This panel closes the front of a small quadcopter's belly, under the electronics. Heights are from the floor, x runs forward, and y is from the centre line.

- The shell above is a box 46 mm wide with its rim at z 32. It ends at x 59.5; the rear panel begins at x 21 and laps 1.4 mm over this one.
- The shell offers pockets at x 27.6 in both side walls (inner face y 21.8 at the rim and 21.7 at the ledge, which is at z 40.5) and holes for 1.4 mm screws at x 56, y ±18.8.
- Two camera arms lie between panel and shell, from x 48 forward, y 16.5 to 21.5, z 29.6 to 35.4. A knock presses each tail down with about 65 N.
- Camera leads cross the front edge within y ±9.
- A 15 mm square flow sensor looks down at x 40.5 through a 10 mm lens cap. Its heading matters; it has two 1.2 mm holes, 5.7 mm ahead of its centre and 5.7 mm to each side.
- Cooling air must pass.
- 50,000 a year.

The panel has to close the belly, clamp the camera arms and aim a sensor, so I make it one ABS moulding that does all three. At 50,000 a year the tool can afford a slide on each side for the hooks' barbs.

Screws go only at the front, where the load is: each passes through the panel, a camera arm and into the shell. A rib under each arm's tail takes the downward push. At the rear, two hooks snap into the shell's pockets. Each is 1.1 mm thick and bends about 0.55 mm over 8.5 mm, a strain of 1.5 × 1.1 × 0.55 / 8.5² = 1.3%, which ABS takes.

The sensor stands on four posts, and pegs on only the front two let it fit one way round. The floor is 1.5 mm thick and sunk 0.4 mm in the grille. 28 slots and ten oval gills let air through. The front edge is cut down for the leads.

CAD program (build123d, mm):

```python
"""Front panel."""

import functools
import math
from build123d import *

WALL = 1.2
PLAY = 0.1
BIG_SCREW, SMALL_SCREW = 1.7, 1.4  # tapping screws
CLEAR = {BIG_SCREW: 1.9, SMALL_SCREW: 1.6}
WELL = {BIG_SCREW: 3.5, SMALL_SCREW: 3.0}
BELLY_SEAM, BELLY, PAD, PAD_FLOOR = 32, 27, 24.7, 26.2
BELLY_FRONT, BELLY_TAIL, BELLY_HALF = 59.5, -73.7, 23
BELLY_PLAN = [(BELLY_FRONT, -BELLY_HALF, 1.8), (BELLY_FRONT, BELLY_HALF, 1.8), (-66, BELLY_HALF, 9), (BELLY_TAIL, 18), (BELLY_TAIL, -18), (-66, -BELLY_HALF, 9)]
PAD_ENDS, PAD_RAMP = (-49.5, 51), 4
GRILLE_ENDS, GRILLE_HALF, GRILLE_DEPTH = (-47.6, 49.6), 14.9, 0.4
PANEL_JOINT = 21
PANEL_SCREW_FRONT = (56, 18.8)
FRONT_HOOKS = (27.6,)
HOOK_HALF, HOOK_Y, HOOK_T, HOOK_BARB, HOOK_Z = 2.5, 21.65, 1.1, 0.6, 40.5
LENS_X, LENS_D = (40.5, -9.8), 10
LAMP_X, LAMP_Y = 16.6, 8.4
TWIN_X = -37
TWIN_SIZE = (8.2, 17)
VENT_FIRST, VENT_PITCH, VENT_SIZE = 44.7, (5.25, 3.75), (2.8, 1.4)
VENT_ROWS = [(2, 3)] * 3 + [(0, 1, 2, 3)] * 2 + [(0,)] * 2 + [(0, 1, 2, 3)] * 2 + [(2, 3)] * 3 + [(0, 1, 2, 3)] * 2 + [(3,)] * 3 + [(0, 1, 2)]
GILL_Y = 19
GILLS = [45.6 - 5.15 * k for k in range(5)] + [13.8 - 8.35 * k for k in range(8) if k != 2]
LUG_LOW, LUG_HIGH, LUG_IN, LUG_OUT, LUG_TAIL = 29.6, 35.4, 16.5, 21.5, 48
FRONT_SEAT = LUG_LOW - WALL
FLOW_Z, FLOW_POSTS, FLOW_PEG = 29, 11.4, 1.1


def tan(degrees):
    return math.tan(math.radians(degrees))


def both_sides(points):
    return [(x, side * y, *rest) for x, y, *rest in points for side in (-1, 1)]


def outline(corners, z=0, inset=0):
    """A closed wire through corners (x, y, radius) that run anticlockwise, moved in by inset."""
    points, runs = [Vector(c[0], c[1], z) for c in corners], []
    for k, corner in enumerate(corners):
        a, b = (points[k] - points[k - 1]).normalized(), (points[(k + 1) % len(points)] - points[k]).normalized()
        left_a, left_b = Vector(-a.Y, a.X), Vector(-b.Y, b.X)
        tip = points[k] + (left_a + left_b) * (inset / (1 + a.dot(b)))
        turn = math.atan2(a.cross(b).Z, a.dot(b))
        radius = max(corner[2] - math.copysign(1, turn) * inset, 0.2) if len(corner) > 2 and corner[2] else 0
        reach = radius * math.tan(abs(turn) / 2)
        runs.append((tip - a * reach, tip + (b - a).normalized() * (radius / math.cos(turn / 2) - radius), tip + b * reach))
    edges = []
    for k, (start, middle, end) in enumerate(runs):
        if (end - start).length > 1e-6:
            edges.append(Edge.make_three_point_arc(start, middle, end))
        edges.append(Edge.make_line(end, runs[(k + 1) % len(runs)][0]))
    return Wire(edges)


def rectangle(x0, x1, y0, y1, r=0):
    x0, x1, y0, y1 = *sorted((x0, x1)), *sorted((y0, y1))
    return [(x0, y0, r), (x1, y0, r), (x1, y1, r), (x0, y1, r)]


def prism(corners, z0, z1, draft=1, inset=0):
    """The outline at z0, narrowing by the draft toward z1."""
    if not draft:
        return Solid.extrude(Face(outline(corners, z0, inset)), (0, 0, z1 - z0))
    return Solid.make_loft([outline(corners, z0, inset), outline(corners, z1, inset + abs(z1 - z0) * tan(draft))], ruled=True)


def slab(x0, x1, y0, y1, z0, z1, r=0, draft=0):
    return prism(rectangle(x0, x1, y0, y1, r), z0, z1, draft)


def post(x, y, z0, z1, d, draft=0):
    """A round post of diameter d at z0, narrowing by the draft toward z1."""
    plane, height = Plane((x, y, z0), x_dir=(1, 0, 0), z_dir=(0, 0, z1 - z0)), abs(z1 - z0)
    return Solid.make_cone(d / 2, d / 2 - height * tan(draft), height, plane) if draft else Solid.make_cylinder(d / 2, height, plane)


def screw_well(x, y, mouth, seat, size, through):
    """The well for a screw's head from mouth to seat, and its clearance hole on to through."""
    return [post(x, y, seat, mouth, WELL[size], -0.7), post(x, y, seat - math.copysign(0.1, through - seat), through, CLEAR[size])]


def yoke_notches(start=BELLY_FRONT - 1.8):
    return [slab(start, BELLY_FRONT + 2, side * (LUG_IN - PLAY), side * (LUG_OUT + PLAY), LUG_LOW, LUG_HIGH) for side in (-1, 1)]


def belly_section(x, bottom, wall):
    top, half = BELLY_SEAM + 1 + wall, BELLY_HALF + 0.05 - wall
    bottom = min(bottom + wall, BELLY + wall) if not wall or bottom > PAD else bottom + wall * (PAD_FLOOR - PAD) / WALL
    edge = BELLY + wall
    right = [(half, top), (half - 0.15, edge + 3), (half - 1.3, edge + 1.1), (15.5 - wall / 3, bottom)]
    (a, b, c, d), (e, f, g, h) = ([Vector(x, side * y, z) for y, z in right] for side in (1, -1))
    pulls = [(p + Vector(0, -side * 0.05, -1), q + Vector(0, -side * 1.4, (bottom - q.Z) * 0.75), s + Vector(0, side * 2.4, 0)) for side, p, q, s in ((1, b, c, d), (-1, f, g, h))]
    return Wire([Edge.make_line(a, b), Edge.make_bezier(b, pulls[0][0], c), Edge.make_bezier(c, *pulls[0][1:], d), Edge.make_line(d, h),
                 Edge.make_bezier(h, *pulls[1][:0:-1], g), Edge.make_bezier(g, pulls[1][0], f), Edge.make_line(f, e), Edge.make_line(e, a)])


@functools.cache
def belly(wall=0.0):
    """Both belly panels as one tray; with a wall, the room inside."""
    rear, front = PAD_ENDS
    rows = [(BELLY_TAIL - 2, BELLY), (rear - PAD_RAMP + wall / 3, BELLY), (rear + wall / 3, PAD), (front - wall / 3, PAD), (front + PAD_RAMP - wall / 3, BELLY), (BELLY_FRONT + 2, BELLY)]
    tray = Solid.make_loft([belly_section(x, z, wall) for x, z in rows], ruled=True)
    plan = [(x, y + math.copysign(0.3, y) * (abs(y) == BELLY_HALF), *r) for x, y, *r in BELLY_PLAN]
    return (tray & prism(plan, BELLY_SEAM + wall, 20, 1.5, wall)).solid()


def grille(x0, x1):
    """The sunken field of a panel, less its ribs and the rings round lenses, lamps and window."""
    with BuildPart() as field:
        with BuildSketch(Plane.XY.offset(PAD - 1)):
            with Locations((sum(GRILLE_ENDS) / 2, 0)):
                RectangleRounded(GRILLE_ENDS[1] - GRILLE_ENDS[0], 2 * GRILLE_HALF, 3.5)
            with GridLocations(0, VENT_PITCH[1], 1, 7):
                Rectangle(120, 0.9, mode=Mode.SUBTRACT)
            with Locations(*[(x, 0) for x in LENS_X]):
                Circle(LENS_D / 2 + 3.2)
                Rectangle(8.4, 16.2)
                Circle(LENS_D / 2 + 1.1, mode=Mode.SUBTRACT)
            with Locations(*both_sides([(LAMP_X, LAMP_Y)])):
                Circle(4.6)
                Circle(3.4, mode=Mode.SUBTRACT)
            with Locations((TWIN_X, 0)):
                SlotOverall(TWIN_SIZE[1] + 4, TWIN_SIZE[0] + 4, rotation=90)
                SlotOverall(TWIN_SIZE[1] + 1.8, TWIN_SIZE[0] + 1.8, rotation=90, mode=Mode.SUBTRACT)
            with Locations(((x0 + x1) / 2, 0)):
                Rectangle(x1 - x0 + 2, 40, mode=Mode.INTERSECT)
        extrude(amount=1 + GRILLE_DEPTH)
    return field.part


def panel_hook(x, side):
    """It springs into a pocket in the lower shell's wall"""
    inner, catch, tip = HOOK_Y - HOOK_T, HOOK_Z + 0.05, HOOK_Z + 2.2
    blade = slab(x - HOOK_HALF, x + HOOK_HALF, inner, HOOK_Y, BELLY_SEAM, catch, draft=0.6)
    barb = along_x(prism([(inner + PLAY, catch), (HOOK_Y + HOOK_BARB, catch), (HOOK_Y + HOOK_BARB, catch + 0.4), (inner + 0.75, tip), (inner + 0.15, tip)], x - HOOK_HALF + PLAY, x + HOOK_HALF - PLAY, 0))
    root = belly(WALL / 2) & slab(x - HOOK_HALF, x + HOOK_HALF, inner, BELLY_HALF, BELLY_SEAM, 26, draft=-0.6)
    hook = root.fuse(blade, barb)
    return hook if side > 0 else hook.mirror(Plane.XZ)


def belly_panel(x0, x1, screw, seat, top, hooks):
    """The stretch of the belly from x0 to x1, with its grille, vents, gills, lens seat, screw wells and hooks."""
    vents = [(VENT_FIRST - k * VENT_PITCH[0], (column + 0.5) * VENT_PITCH[1]) for k, row in enumerate(VENT_ROWS) for column in row]
    lens = next(x for x in LENS_X if x0 < x < x1)
    with BuildPart() as room:
        add(belly(WALL))
        add([post(x, y, top, 24, 5, -1) for x, y in both_sides([screw])], mode=Mode.SUBTRACT)
        add([slab(x - 1.6, x + 1.6, y, math.copysign(25, y), 24, top - 0.2, draft=1) for x, y in both_sides([screw])], mode=Mode.SUBTRACT)
    with BuildPart() as panel:
        add(belly())
        add(room.part, mode=Mode.SUBTRACT)
        add(slab(x0, x1, -30, 30, BELLY_SEAM, 20, draft=1), mode=Mode.INTERSECT)
        add(grille(x0, x1), mode=Mode.SUBTRACT)
        with BuildSketch(Plane.XY.offset(PAD - 1)):
            with Locations(*[v for v in both_sides(vents) if x0 < v[0] < x1]):
                SlotOverall(*VENT_SIZE)
            for side in (-1, 1):
                with Locations(*[(x, side * GILL_Y) for x in GILLS if x0 < x < x1]):
                    Ellipse(1.7, 1, rotation=-side * 50)
            with Locations((lens, 0)):
                Circle(LENS_D / 2 + PLAY / 2)
        extrude(amount=6, mode=Mode.SUBTRACT)
        add([hole for x, y in both_sides([screw]) for hole in screw_well(x, y, 24, seat, SMALL_SCREW, BELLY_SEAM + 1)], mode=Mode.SUBTRACT)
        add([panel_hook(x, side) for x in hooks for side in (-1, 1)])
    return panel.part


def along_x(solid):
    """A solid drawn on z, laid so that its (x, y, z) are the piece's (y, z, x)."""
    return Plane.YZ * solid


with BuildPart() as panel:
    add(belly_panel(PANEL_JOINT + PLAY, 70, PANEL_SCREW_FRONT, FRONT_SEAT, LUG_LOW, FRONT_HOOKS))
    add([belly(WALL / 2) & slab(LUG_TAIL + 0.4, LUG_TAIL + 1.5, side * LUG_IN, side * 25, 24, LUG_LOW, draft=0.6) for side in (-1, 1)])  # under the camera arms' tails
    add([*yoke_notches(LUG_TAIL - PLAY), slab(BELLY_FRONT - 3, BELLY_FRONT + 2, -9, 9, 30, BELLY_SEAM + 1)], mode=Mode.SUBTRACT)
    with Locations((LENS_X[0], 0, PAD_FLOOR - 0.2)):  # posts for the flow sensor
        with GridLocations(FLOW_POSTS, FLOW_POSTS, 2, 2):
            Cylinder(1, FLOW_Z - PAD_FLOOR + 0.2, align=(Align.CENTER, Align.CENTER, Align.MIN))
    add([post(LENS_X[0] + FLOW_POSTS / 2, side * FLOW_POSTS / 2, FLOW_Z, FLOW_Z + 1.4, FLOW_PEG, 3) for side in (-1, 1)])  # it fits on these pegs one way only

result = panel.part
```
